When a lathe steady rest opens, its slide must pull the upper arm back with it, and this part on the slide does so by catching a 20 mm roller on the arm's tail with up to 8.7 kN. Taken from the slide's rear end and axis, the roller's centre moves from 120 mm ahead and 58 mm up, through 49 mm ahead and 97 mm up, to 14 mm behind and 139 mm up. Across the slide, measured from its middle plane, the cam wing that carries this part has its face at 12 mm, the tail's face is at 21 mm, the roller ends at 25.6 mm and a fixed cover begins at 30 mm; the place is oily, the tail reaches 12 mm inward of the roller's centre, and 200 are needed a year. The slide's own body, 30 mm to each side of the middle plane, reaches 36 mm up. With the slide fully out, the arm's hub, 45 mm in radius and 29.8 mm to each side, has its centre 129 mm ahead and 125 mm up, and a fixed wall stands 103.5 mm ahead up to a height of 44 mm, slants to 125.5 mm ahead at 66 mm up, and goes straight up from there. With the slide fully back, the housing's rear wall is 14.5 mm behind up to a height of 143 mm, and slants from there to 7 mm ahead at 164.5 mm up; a rounded screw boss on it, from 39 to 70 mm up, comes to 7 mm behind.

Only 9 mm lies between the tail and the cover, and the roller fills half of it. So the plate passes under the roller's end as a 3.8 mm floor, with 0.3 mm free on both sides, and rises beyond the roller as a ridge.

The ridge follows the roller's path at 10.3 mm from its centre. The 0.3 mm of play lets the arm's cam do the closing, yet the ridge picks the roller up at once when the slide goes back. It is 7.5 mm wide.

Inward of the tail's sweep a 13.9 mm thick foot stands on the wing. Two M6 screws clamp it, and two 8 mm spring pins take the pull sideways.

The curved ridge, floor and foot are milled in one piece from 42CrMo4; 200 a year would not repay a die.

The model, in build123d:

```python
"""Upper return plate.

X runs ahead along the slide, Y up from its axis, and Z across it from its middle plane, with the cover toward -Z.
The origin lies midway between the pivots of the two arms, 242 mm ahead of the slide's rear end when the rest grips 254 mm.
"""

from math import asin, atan2, cos, degrees, radians, sin
from build123d import *

CLEAR = {3: 3.4, 4: 4.5, 6: 6.6, 8: 9}
LEAD_IN = 0.5
PIVOT_Y = 125
ARM_L = 212
ROLLER_D = 65
WORK_DRAWN = 254
RETURN_AT = (144, 198)


def polar(radius, angle, about=(0, 0)):
    return (about[0] + radius * cos(radians(angle)), about[1] + radius * sin(radians(angle)))


def arm_angle(work):
    """Direction from the upper arm's pivot to the 65 mm roller at its front end when the rest grips work of this diameter."""
    return degrees(2 * asin((work + ROLLER_D) / 4 / ARM_L) - asin(PIVOT_Y / ARM_L))


def slide_travel(work):
    return (WORK_DRAWN - work) / 2


def track(pin, work, beside=0):
    """Where a pin of the upper tail lies on the slide; beside shifts it square to its path, outward."""
    def centre(d):
        x, y = polar(pin[0], pin[1] + arm_angle(d), (0, PIVOT_Y))
        return x - slide_travel(d), y
    (x0, y0), (x1, y1) = centre(work - 0.01), centre(work + 0.01)
    return polar(beside, degrees(atan2(y1 - y0, x1 - x0)) + 90, centre(work))


def flank(pin, beside, first, last):
    return [track(pin, first + (last - first) * k / 16, beside) for k in range(17)]


RETURN_ROLLER_D = 20
SLIDE_REAR_X = -242
WING_HALF = 12
RETURN_PLAY, RETURN_RIDGE_W, RETURN_FLOOR_T, RETURN_Z = 0.3, 7.5, 3.8, (21.3, 29.7)
RETURN_LIMITS = [(SLIDE_REAR_X, 36.5), (-147.6, 36.5), (-117.4, 66.7), (-117.4, 170), (-228, 170), (-253, 145)]
RETURN_FOOT = [(-260, 30), (-160, 30), (-160, 58), (-215, 88), (-260, 88)]
RETURN_SCREWS, RETURN_DOWELS, RETURN_DOWEL_D = [(-224, 76), (-194, 53)], [(-228, 49), (-171, 49)], 8
RETURN_DOWEL_DEEP = 10.5
M6_SINK_D, M6_SINK = 11, 7  # counterbores for ISO 4762 M6
UP = (Align.CENTER, Align.CENTER, Align.MIN)


def planes(at, way):
    """One place, or a pattern if at is a list."""
    return [Plane(p, z_dir=way) for p in (at if isinstance(at, list) else [at])]


def hole(at, way, d, depth, lead_in=0.0, ahead=0):
    """It starts so far ahead of a slanting face."""
    with Locations([p.offset(-ahead) for p in planes(at, way)]):
        Cylinder(d / 2, depth + ahead, align=UP, mode=Mode.SUBTRACT)
        if lead_in:
            Cone(d / 2 + lead_in, d / 2, lead_in, align=UP, mode=Mode.SUBTRACT)


def polygon(points, mode=Mode.ADD):
    area = sum(a[0] * b[1] - a[1] * b[0] for a, b in zip(points, [*points[1:], points[0]]))
    Polygon(*(points if area > 0 else points[::-1]), align=None, mode=mode)


def slab(sketch, z0, z1, mode=Mode.ADD):
    extrude(sketch.moved(Location((0, 0, z0))), z1 - z0, dir=(0, 0, 1), mode=mode)


def return_outline(beside):
    """The part of a return plate that lies inward of a line beside the return pin's path."""
    edge = flank(RETURN_AT, beside, 300, 0)
    with BuildSketch() as outline:
        with BuildLine():
            Spline(edge)
            Polyline(edge[-1], (edge[-1][0] - 20, 0), (edge[0][0], 0), edge[0])
        make_face()
        polygon(RETURN_LIMITS, Mode.INTERSECT)
    return outline.sketch


def return_levels():
    """Outlines of the whole plate, of the ridge that pulls the roller, and of the foot."""
    inner = RETURN_ROLLER_D / 2 + RETURN_PLAY
    whole = return_outline(inner + RETURN_RIDGE_W)
    with BuildSketch() as foot:
        polygon(RETURN_FOOT)
        add(whole, mode=Mode.INTERSECT)
    return whole, whole - return_outline(inner), foot.sketch


whole, ridge, foot = return_levels()
floor = RETURN_FLOOR_T - RETURN_Z[1]
with BuildPart() as plate:
    slab(whole, -RETURN_Z[1], floor)
    slab(ridge, floor, -RETURN_Z[0])
    slab(foot, floor, -WING_HALF)
    for x, y in RETURN_SCREWS:
        hole((x, y, -RETURN_Z[1]), (0, 0, 1), CLEAR[6], RETURN_Z[1])
        hole((x, y, -RETURN_Z[1]), (0, 0, 1), M6_SINK_D, M6_SINK)
    for x, y in RETURN_DOWELS:
        hole((x, y, -WING_HALF), (0, 0, -1), RETURN_DOWEL_D, RETURN_DOWEL_DEEP, LEAD_IN)

result = plate.part
```
